In the base of a welding robot, eight cables and hoses, bundled to 35 mm, rise through a fixed steel sleeve and twist up to 165° each way as the robot turns. We need something that keeps them from chafing on the steel. Measured up from the sleeve's lower face, its bore is 44 mm from 2 to 122 mm, with a recess of 52 mm diameter in the bottom 2 mm. The sleeve is screwed down onto a flat seat whose opening is 49 mm wide at its mouth. A clip that turns with the bundle starts at 128 mm. It runs dry for years and cannot be reached once the robot is built; 400 a year.

The bundle rubs and twists on this part without grease, so I want a slippery plastic and choose acetal, turned from hollow rod. The tube is 43.9 mm outside, which slides into the 44 bore, and 41 inside. That leaves 3 mm all round the 35 mm bundle.

It needs no screws. A flange 51.8 across and 2 thick fills the recess, and the seat's 49 mm opening leaves a ledge of 1.1 mm under it, so the sleeve traps the guard when it is screwed down. The tube is 126 long. It stands 4 mm out of the sleeve, so the cables cannot touch the steel rim, and stays 2 below the turning clip. Both mouths are chamfered inside, 1.5 mm at the bottom, where the bundle bends in from the side, and 0.8 at the top.

The model, in CadQuery:

```python
"""Bore guard."""

import cadquery as cq

BORE_GUARD = [(41, 0, 1.5), (51.8, 0, 0.3), (51.8, 2, 0.3), (43.9, 2), (43.9, 126, 0.3), (41, 126, 0.8)]  # keeps the harness off the steel


def chamfered(profile):
    """The (diameter, z) points of a turned section, with its chamfers."""
    points, out = [cq.Vector(p[0] / 2, p[1]) for p in profile], []
    for k, (corner, p) in enumerate(zip(profile, points)):
        if len(corner) > 2:
            out += [p + (q - p).normalized() * corner[2] for q in (points[k - 1], points[(k + 1) % len(points)])]
        else:
            out.append(p)
    return [(2 * p.x, p.y) for p in out]


def turned(profile):
    """A section revolved about an axis."""
    return (
        cq.Workplane("XZ")
        .polyline([(d / 2, z) for d, z in chamfered(profile)])
        .close()
        .revolve(360, (0, 0), (0, 1))
    )


result = turned(BORE_GUARD)
```
